- Covers the status lamp at the tail of a crop-spraying drone. The pilot reads its three colours from behind.
- Datum: the lamp's axis, where it leaves the hull's flat rear wall.
- The lamp is a 5 mm LED whose tip stands 2.3 mm out of the wall.
- The wall ends 10 mm above the axis. It is free for 40 mm below and 40 mm to each side.
- No load but a hand's knock; water, dust and spray must stay off the LED.
- Needed: 2,000 a year.

Only a small clear cap is needed, one that shuts on a flat wall and survives knocks. Polycarbonate is clear and tough, and the cap moulds in a plain two-part tool parted at its rim.

The outline is 22 mm wide at the top, 14 mm at the bottom and 19 mm tall. It reaches 9 mm above the lamp, so its whole rim lies on the wall, which ends at 10 mm. The rim is 1.8 mm wide and takes a bead of glue all round; that seals the lamp and saves screws and their holes.

The cap stands 4.5 mm high. Its hollow is 2.8 mm deep, which clears the LED's tip by 0.5 mm and leaves a front 1.7 mm thick, close to the sides' 1.8 mm. All sides slope by 5 degrees, so the cap leaves the mould easily.

The model, in build123d:

```python
"""Tail lens."""

import math
from functools import cache
from build123d import *

DRAFT = 0.6


def tan(angle):
    return math.tan(math.radians(angle))


def both_sides(half):
    """An outline from its +x half."""
    return [*half, *((-x, y) for x, y in reversed(half))]


def inset(outline, by):
    """The outline with each side moved inward."""
    points = [Vector(*p) for p in outline]
    turn = math.copysign(1, sum(a.cross(b).Z for a, b in zip(points, points[1:] + points[:1])))
    inward = [Vector(0, 0, turn).cross(b - a).normalized() for a, b in zip(points, points[1:] + points[:1])]
    moved = [p + (m + n) * (by / (1 + m.dot(n))) for p, m, n in zip(points, inward[-1:] + inward[:-1], inward)]
    return [(p.X, p.Y) for p in moved]


def stepped(outline, levels, on=Plane.XY):
    """A loft of one outline through (height, inset) levels."""
    return Solid.make_loft([Wire.make_polygon([on.from_local_coords((*p, z)) for p in inset(outline, by)]) for z, by in levels], ruled=True)


def pad(outline, start, end, draft=DRAFT, on=Plane.XY):
    """An extrusion that narrows from start to end."""
    return stepped(outline, [(start, 0), (end, abs(end - start) * tan(draft))], on)


def cut(*solids):
    add(list(solids), mode=Mode.SUBTRACT)


@cache
def make_tail_lens():
    face = both_sides([(7, -10), (11, 9)])
    with BuildPart() as lens:
        add(pad(face, 0, 4.5, 5))
        cut(pad(inset(face, 1.8), 0, 2.8, 5))
    return lens.part


result = make_tail_lens()
```
